A 133 kg picking robot hangs from a three-legged frame through this part. Angles and x, y run from its centre; 0° points to one arm.

- Frame, above: M16 screws on a 130 mm radius at ±10° from 0°, 120° and 240°; 10 mm dowels at 120° and 240°
- Aluminium base, below: M12 threads at (66, -28) and (107, 60), repeated every 120°; 8 mm dowels at (108, -28) and (-29.8, 107.5)
- Connector housing, above, 216 mm across: M5 screws on a 100 mm radius, every 45° from 127.5° to 352.5°; 6 mm pins at 37.5° and 82.5°
- In axes turned by 60°: M5 screws of a cable plate at (-14, ±64), M6 screws of an earth block at (67, ±23)
- Cables pass within 50 mm of the centre
- Covers begin at 148 mm radius
- An arm hitting its stop puts 3,200 N m on the joint
- Splashes; 200 a year

The part joins five screw patterns and carries a tipping moment. Over a lever of about 195 mm, 3,200 N m pulls one pad with 16 kN, or 8 kN a screw. Mild steel 20 mm thick gives each M16 a thread 1.25 diameters long, without inserts.

A plasma-cut ring, turned on both sides, drilled in a jig and milled for one dowel slot, needs no pattern or mould. It is 294 mm across, 1 mm inside the covers, with a 110 mm bore for the cables. Three shallow scallops interrupt the rim.

The M12 heads sink 13 mm, below the top face, and keep 7 mm of steel under them. The small M5 and M6 threads are blind, so water can't follow them down.

For the base, one dowel hole is round. The other is a slot 1 mm longer than wide that points at the first, so it fixes the angle without demanding an exact distance.

The model, in CadQuery:

```python
"""Mounting flange."""

import math
import cadquery as cq

PITCH = {3: 0.5, 4: 0.7, 5: 0.8, 6: 1, 8: 1.25, 10: 1.5, 12: 1.75, 16: 2}
CORE = {3: 2.5, 4: 3.3, 5: 4.2, 6: 5, 8: 6.8, 10: 8.5, 12: 10.2, 16: 14}
CLEAR = {3: 3.4, 4: 4.5, 5: 5.5, 6: 6.6, 8: 9, 10: 11, 12: 13.5}
LEAD_IN = 0.5
SLOT_PLAY = 1
DOWEL_D = 8
FLANGE_D, FLANGE_T, FLANGE_BORE, FLANGE_CHAMFER = 294, 20, 110, 1
SCALLOP_AT, SCALLOP_ANGLE, SCALLOP_R = 158, 25, 22
FLANGE_SCREW_AT, FLANGE_DOWEL_AT, FLANGE_SINK = [(66, -28), (107, 60)], (108, -28), (20, 13)
EARTH_BLOCK_X = 67
EARTH_SPAN = 46
MOUNT_R, MOUNT_SPREAD, MOUNT_DOWEL_D = 130, 10, 10
JUNCTION_SCREWS = [(-14, -64), (-14, 64)]
HOUSING_TURN = 60  # from the first arm
FOOT_SCREW_R = 100
FOOT_SCREWS = 8
FOOT_THREAD = 13
FOOT_PIN_D = 6
FOOT_PIN_DEPTH = 12
THIRDS = (0, 120, 240)
SIDES = (1, -1)


def polar(radius, angle):
    return radius * math.cos(math.radians(angle)), radius * math.sin(math.radians(angle))


def circle_of(radius, count, start=0):
    return [polar(radius, start + 360 * i / count) for i in range(count)]


def turned_by(point, angle):
    c, s = polar(1, angle)
    return point[0] * c - point[1] * s, point[0] * s + point[1] * c


def thrice(points):
    return [turned_by(p, a) for a in THIRDS for p in points]


FLANGE_SCREWS = thrice(FLANGE_SCREW_AT)
FLANGE_DOWELS = thrice([FLANGE_DOWEL_AT])[:2]
MOUNT_HOLES = thrice([polar(MOUNT_R, s * MOUNT_SPREAD) for s in SIDES])
MOUNT_DOWELS = circle_of(MOUNT_R, 3)[1:]
FOOT_HOLES = circle_of(FOOT_SCREW_R, FOOT_SCREWS, 180 / FOOT_SCREWS)
FOOT_PINS, FOOT_BOLTS = [FOOT_HOLES[0], FOOT_HOLES[-1]], FOOT_HOLES[1:-1]
EARTH_HOLES = [(EARTH_BLOCK_X, s * EARTH_SPAN / 2) for s in SIDES]


def seat(body, points, d, depth, lead=LEAD_IN):
    """A bore that something fits, with its lead-in."""
    return body.pushPoints(points).cskHole(d, d + 2 * lead, 90, depth)


def slot_plan(d, locators):
    """The slot for the second of two locators."""
    (x0, y0), (x1, y1) = locators
    angle = math.degrees(math.atan2(y1 - y0, x1 - x0))
    return cq.Workplane("XY").pushPoints([(x1, y1)]).slot2D(SLOT_PLAY + d, d, angle)


def dowel_slot(d, locators, depth):
    """The room of that slot, up from z = 0, with a lead-in at its mouth."""
    lead_in = slot_plan(d + 2 * LEAD_IN, locators).extrude(LEAD_IN, taper=45)
    return slot_plan(d, locators).extrude(depth).union(lead_in)


def drilled_for(d, depth):
    return depth + 3 * PITCH[d]


def tapped(body, points, d, depth):
    return body.pushPoints(points).cboreHole(CORE[d], d, depth, drilled_for(d, depth))


scallops = (
    cq.Workplane("XY")
    .pushPoints(circle_of(SCALLOP_AT, 3, SCALLOP_ANGLE))
    .circle(SCALLOP_R)
    .extrude(FLANGE_T)
)
flange = (
    cq.Workplane("XY")
    .circle(FLANGE_D / 2)
    .circle(FLANGE_BORE / 2)
    .extrude(FLANGE_T)
    .cut(scallops)
    .edges("%CIRCLE")
    .chamfer(FLANGE_CHAMFER)
)

# Locators, from below
underside = cq.Plane(origin=(*FLANGE_DOWELS[0], 0), xDir=(1, 0, 0), normal=(0, 0, -1))
flange = seat(flange.copyWorkplane(cq.Workplane(underside)), [(0, 0)], DOWEL_D, FLANGE_T)
flange = flange.cut(dowel_slot(DOWEL_D, FLANGE_DOWELS, FLANGE_T))

# Holes from above
flange = (
    flange.copyWorkplane(cq.Workplane("XY", origin=(0, 0, FLANGE_T)))
    .pushPoints(FLANGE_SCREWS)
    .cboreHole(CLEAR[12], *FLANGE_SINK, FLANGE_T)
    .pushPoints(MOUNT_HOLES)
    .hole(16, FLANGE_T)
)
flange = seat(flange, MOUNT_DOWELS, MOUNT_DOWEL_D, FLANGE_T)
flange = tapped(flange, [turned_by(p, HOUSING_TURN) for p in FOOT_BOLTS + JUNCTION_SCREWS], 5, FOOT_THREAD)
flange = seat(flange, [turned_by(p, HOUSING_TURN) for p in FOOT_PINS], FOOT_PIN_D, FOOT_PIN_DEPTH + 1)
flange = tapped(flange, [turned_by(p, HOUSING_TURN) for p in EARTH_HOLES], 6, FOOT_THREAD)

result = flange
```
